Middle section of a servo motor's housing; it holds the stator.

- Datum: the front end, z = 0, on the motor's axis. The frame fills 50 mm between two end shields.
- Stator: steel laminations, 48.08 mm outside, 44 mm long. It must not slip at 2.4 N m, from 20 to 150 °C.
- Shields: spigots 47.95 mm across enter 2.5 mm at each end. Four long M3 screws at (±24.5, ±13) run from shield to shield.
- Both shields are octagons, 57.7 mm across, with four sides of 36 mm and shorter ones at the corners. The front one has a round flute of 8 mm radius in each corner, centred 37 mm from the axis; the rear one has none.
- M4 mounting screws, with 7 mm heads, lie in those flutes at 33.35 mm radius. They go in, and are tightened, from the frame's side.
- The frame carries off the stator's heat.
- 600 a year.

Holding the stator by shrinkage needs no screws and gives the heat a short way out. The bore is 47.96 mm, +0.02/0, so the fit is 0.10 to 0.12 mm tight. From 20 to 150 °C aluminium outgrows steel by (23 − 12) x 10⁻⁶ x 48 x 130 = 0.07 mm, so at least 0.03 mm is left, or 0.01 mm on a stator 0.02 mm under size. Even 0.01 mm holds: at about 1.5 MPa and a friction of 0.15 it takes 0.15 x 1.5 x π x 48 x 44 x 24 = 36,000 N mm, or 36 N m.

A plain 48.00 mm bore would be only 0.08 mm tight. To an ordinary H7 it may come out 0.025 mm over size, and then the stator is loose at 150 °C. The smaller bore still lets the 47.95 mm spigots enter, with 0.01 to 0.03 mm to spare. Warmed to 180 °C for the stator, it opens by 23 x 10⁻⁶ x 48 x 160 = 0.18 mm, which is enough.

The octagon is the same along the whole length, so it is extruded in 6063, sawn, faced and bored. The M3 screws pass through 3.6 mm holes, with 1.95 mm left to the bore.

The flutes can't be part of the extrusion, because they would run on into the plain rear shield. A ball mill of 8 mm radius cuts them instead. Each runs straight for 22 mm, to let screw and key in, then curves out of the corner about 3 mm before the rear end. Its floor is 29 mm from the axis: clear of the screw head, and 5 mm outside the bore.

CAD program (CadQuery, mm):

```python
"""Motor frame."""

import cadquery as cq

LEAD_IN = 0.5  # chamfer at both ends of the bore
MOTOR_W = 57.7
MOTOR_FLAT = 36
FRAME_Z = 22
SHIELD_Z = 72
FLUTE_R, FLUTE_AT, FLUTE_END, FLUTE_BEND, FLUTE_SWEEP = 8, 37, 44, 70, 20
MOTOR_TIES = [(x * 24.5, y * 13) for x, y in ((1, 1), (-1, 1), (-1, -1), (1, -1))]
MOTOR_PORT = 3.6
STATOR_SEAT = 47.96  # +0.02/0, so that the 48.08 stator still grips at 150 C

length, straight = SHIELD_Z - FRAME_Z, FLUTE_END - FRAME_Z
flute = (  # it runs straight, then curves out of the corner
    cq.Workplane("XY", origin=(FLUTE_AT, 0, -1))
    .circle(FLUTE_R)
    .extrude(straight + 1)
    .faces(">Z")
    .workplane()
    .circle(FLUTE_R)
    .revolve(FLUTE_SWEEP, (FLUTE_BEND, 0), (FLUTE_BEND, 1))
)
frame = (
    cq.Workplane("XY")
    .rect(MOTOR_W, MOTOR_W)
    .extrude(length)
    .edges("|Z")
    .chamfer((MOTOR_W - MOTOR_FLAT) / 2)
    .edges("|Z")
    .fillet(1)
    .faces(">Z")
    .workplane()
    .hole(STATOR_SEAT)
    .edges(cq.selectors.RadiusNthSelector(-1))
    .chamfer(LEAD_IN)
    .faces(">Z")
    .workplane()
    .pushPoints(MOTOR_TIES)
    .hole(MOTOR_PORT)
)
for angle in (45, 135, 225, 315):
    frame = frame.cut(flute.rotate((0, 0, 0), (0, 0, 1), angle))

result = frame
```
